Under the boiler of a vacuum pump a flat electric heater, coiled in rings out to a radius of 86.5 mm, is pressed upward by a steel plate, and this part lies between the two to keep heat from going down; a thin steel sheet separates it from the heater, whose sheath runs at about 520 °C. Measured from the boiler's axis, four M8 studs pass through on a 104 mm circle at 45° to the centre lines, and the heater's two ends turn down through the same layer at 80.5 mm along one centre line and 18.7 mm to either side, with nuts and lugs that need room. The springs press with about 4.8 kN in all and have only 1.2 mm of travel, other parts come in to 89 mm from the axis, and 300 are needed a year.

With only 1.2 mm of spring travel, the layer must not settle. Soft fibre board would insulate better but pack down under 4.8 kN and let the heater go slack. Rigid mica board of phlogopite stands both the heat and the pressure, which is about 0.2 MPa averaged over the sheet, so I use it 3 mm thick. It must not be the commoner muscovite board, which is good for only about 500 °C in steady use, against about 700 °C for phlogopite.

It is cut from flat sheet as a disc of 174 mm. That covers the outermost heater ring by 0.5 mm and stays 2 mm inside the 89 mm limit. Four 9 mm holes pass the studs with 0.5 mm a side.

For the heater's ends, one notch open to the rim starts 66 mm from the axis and is 68 mm wide. It leaves about 13 mm beside each post for nut and lug. Its inner corners have a 5 mm radius, because mica splits from sharp ones.

CAD program (CadQuery, mm):

```python
"""Insulator."""

import cadquery as cq

HEATER_R = 82
HEATER_BEND = 10
STUDS = 4
STUD_PCD = 2 * (HEATER_R - 3 * HEATER_BEND)
STACK_D = 174
STACK_HOLE = 9
INSULATOR_T = 3
NOTCH_R, NOTCH_W, NOTCH_CORNER = 66, 68, 5  # room for terminals


def bolt_circle(pcd, count):
    """Holes that straddle the centre lines."""
    return cq.Workplane("XY").polarArray(pcd / 2, 180 / count, 360, count)


t = INSULATOR_T
d = STACK_D
hole = STACK_HOLE

notch = (
    cq.Workplane("XY", origin=(NOTCH_R + NOTCH_W / 2, 0, 0))
    .rect(NOTCH_W, NOTCH_W)
    .extrude(t)
    .edges("|Z")
    .fillet(NOTCH_CORNER)
)
holes = bolt_circle(STUD_PCD, STUDS).circle(hole / 2).extrude(t)

result = cq.Workplane("XY").circle(d / 2).extrude(t).cut(notch).cut(holes)
```
